- Floor plate of a 31 kg indoor robot. Datum: midway between the drive wheels; front is -y; underside 65 mm above the floor.
- Above: M6 pillars (±65, -55), (±110, 110); M4 battery cage (±88, 34), (±88, 114); the links' rubber stops (±118, 44), (±118, -102).
- Below: rear casters, M4, 35 mm square about (±118, 150); M5 pivot blocks, 16 x 21 about (±88.8, -58).
- Bumper: M4 mounts (±78, ±183); M5 buffers (±28, ±167), (±181, ±88); M3 switches (0, ±163.5), (±169.5, ±116.5).
- M3 cliff-sensor brackets: (±60, -154), (±148, -97), (±58, 154).
- Passing through: tyres 140 x 45 at x ±167; links 24 wide at x ±118, y -71 to 22; front casters' 47 mm plates at (±130, -145); motor leads (±84, 0); lead grommets, 20 mm holes, (0, -128), (-136, 100); cooling air. The links carry the tyres and front casters and swing about y -58, 48 mm above the floor: drive wheels up by 6°, down by 3.5°.
- Room: 413 x 401 mm inside the cover at the plate's top; the outline is a superellipse of exponent 4.
- Worst load: 150 N on each rear caster; trail 16 mm.
- 1,000 a year.

Nearly everything here is a hole position in one plane, so the part is a flat plate: 6 mm S235, laser-cut, with its thread holes drilled and tapped in a jig, then zinc-plated.

The thickness gives the M4 and M5 screws a full thread in the plate itself, without nuts. Strength asks for less. With a rear caster's wheel swung 57 mm from its pillar, 150 N makes 8.5 N m; over a 100 mm strip that is 14 MPa. The weight, about 0.11 m² x 6 mm x 7,850 kg/m³ = 5 kg, is welcome so near the floor.

The outline is 406 x 394 mm with 110 mm corners. Each side has a stepped notch: wide for the tyre, narrower for the link, and a tongue in to x 80 for the motor's lead. Front notches clear the moving caster plates by 2.5 mm or more. The horns left outside them carry flank switches and buffers. Four slots at the front admit air.

The model, in CadQuery:

```python
"""Chassis plate. Its underside, 65 mm above the floor, is at z = 0 here."""

import cadquery as cq

SIDES = (1, -1)
CLEAR = {3: 3.4, 4: 4.5, 5: 5.5, 6: 6.6}  # clearance holes, ISO 273 medium


def mirrored(*points):
    """Each point and its twin on the other side."""
    return [(side * p[0], *p[1:]) for p in points for side in SIDES]


def grid(dx, dy, centre=(0, 0)):
    """The four corners of a hole pattern."""
    return [(centre[0] + i * dx / 2, centre[1] + j * dy / 2) for j in SIDES for i in SIDES]


def placed(places, points):
    """The points of a hole pattern at each of the places."""
    return [(place * cq.Location((x, y, 0))).toTuple()[0][:2] for place in places for x, y in points]


CHASSIS, CHASSIS_T = (406, 394, 110), 6
WHEEL_D = 140
WHEEL_W = 45
TRACK = 334
LINK_X = 118
LINK_W = 24
PIVOT_Y = -58
BUSH = (14, 10, 20, 1)
BLOCK, BLOCK_SCREWS, END_PLAY = (32, 32, 30), grid(16, 21), 0.2
BLOCK_X = LINK_X - LINK_W / 2 - BUSH[3] - END_PLAY - BLOCK[0] / 2
LEAD_NOTCH = (80, 20)
CASTERS = mirrored((130, -145), (118, 150))
CASTER_PLATE = 47
CASTER_HOLES = 35
FRONT_CASTER = CASTERS[0]
CLIFFS = [(side * x, y, side * turn) for x, y, turn in ((60, -154, 30), (148, -97, 60), (58, 154, 155)) for side in SIDES]  # x, y, turn from straight ahead
CLIFF_FEET = mirrored((8, -9))
CLIFF_PLACES = [cq.Location((x, y, 0), (0, 0, 1), turn) for x, y, turn in CLIFFS]
CLIFF_SCREWS = placed(CLIFF_PLACES, CLIFF_FEET)
CHASSIS_WAYS, LEAD_HOLE = [(0, -128), (-136, 100)], 20  # the grommets' bores pass the leads' plugs
RIM_SCREWS = grid(156, 366)
END_BUFFERS = grid(56, 334)
FLANK_BUFFERS = grid(362, 176)
MICROSWITCH_HOLES = [(11.1, 5.15), (-11.1, -5.15)]
MICROSWITCHES = [(0, -163.5, 0), (0, 163.5, 180), *((side * 169.5, y, side * turn) for y, turn in ((-116.5, 68), (116.5, 112)) for side in SIDES)]  # x, y, turn
MICROSWITCH_PLACES = [
    cq.Location((x, y, 0), (0, 0, 1), turn) * cq.Location((0, 0, 0), (0, 1, 0), 180 if x * y > 0 else 0)
    for x, y, turn in MICROSWITCHES
]  # on the flanks each leaf points to its wheel
MICROSWITCH_SCREWS = placed(MICROSWITCH_PLACES, MICROSWITCH_HOLES)
PILLARS = mirrored((65, -55), (110, 110))
CAGE_NUT_X = 88
CAGE_SCREWS = mirrored((CAGE_NUT_X, 34), (CAGE_NUT_X, 114))


def shape(points):
    """A plate-thick prism through corners (u, v) or (u, v, radius)."""
    body = cq.Workplane("XY").polyline([p[:2] for p in points]).close().extrude(CHASSIS_T)
    for u, v, r in (p for p in points if len(p) > 2):
        body = body.edges(cq.selectors.NearestToPointSelector((u, v, CHASSIS_T / 2))).fillet(r)
    return body


CASTER_SCREWS = [p for at in CASTERS for p in grid(CASTER_HOLES, CASTER_HOLES, at)]
PIVOT_SCREWS = [(side * BLOCK_X + x, PIVOT_Y + y) for side in SIDES for x, y in BLOCK_SCREWS]

inner, wheel, reach, (lead, half), beyond = LINK_X - LINK_W / 2 - 2, (TRACK - WHEEL_W) / 2 - 4, WHEEL_D / 2 + 6, LEAD_NOTCH, CHASSIS[0]
wide, back = FRONT_CASTER[0] + CASTER_PLATE / 2 + 3, FRONT_CASTER[1] + CASTER_PLATE / 2 + 5.5
wheel_notch = [(beyond, reach), (wheel, reach, 8), (wheel, 30, 5), (inner, 30, 4), (inner, half, 4), (lead, half, 8), (lead, -half, 8), (inner, -half, 4), (inner, -reach, 4), (beyond, -reach)]
caster_notch = [(inner, -beyond), (inner, back, 6), (wide, back, 6), (wide, -beyond)]

length, width, corner = CHASSIS
plate = cq.Workplane("XY").rect(length, width).extrude(CHASSIS_T).edges("|Z").fillet(corner)
for notch in (wheel_notch, caster_notch):
    tool = shape(notch)
    plate = plate.cut(tool).cut(tool.mirror("YZ"))

plate = (
    plate.faces(">Z").workplane(origin=(0, 0, CHASSIS_T))
    .pushPoints(END_BUFFERS + FLANK_BUFFERS).hole(5)  # M5
    .pushPoints(CASTER_SCREWS[8:] + RIM_SCREWS).hole(4)  # M4
    .pushPoints(CLIFF_SCREWS + MICROSWITCH_SCREWS).hole(3)  # M3
    .pushPoints(CAGE_SCREWS).hole(CLEAR[4])
    .pushPoints(PIVOT_SCREWS).hole(CLEAR[5])
    .pushPoints(PILLARS).hole(CLEAR[6])
    .pushPoints(CHASSIS_WAYS).hole(LEAD_HOLE)
    .pushPoints([(0, -60 - 14 * k) for k in range(4)]).slot2D(90, 7).cutThruAll()  # air inlet
)

result = plate
```
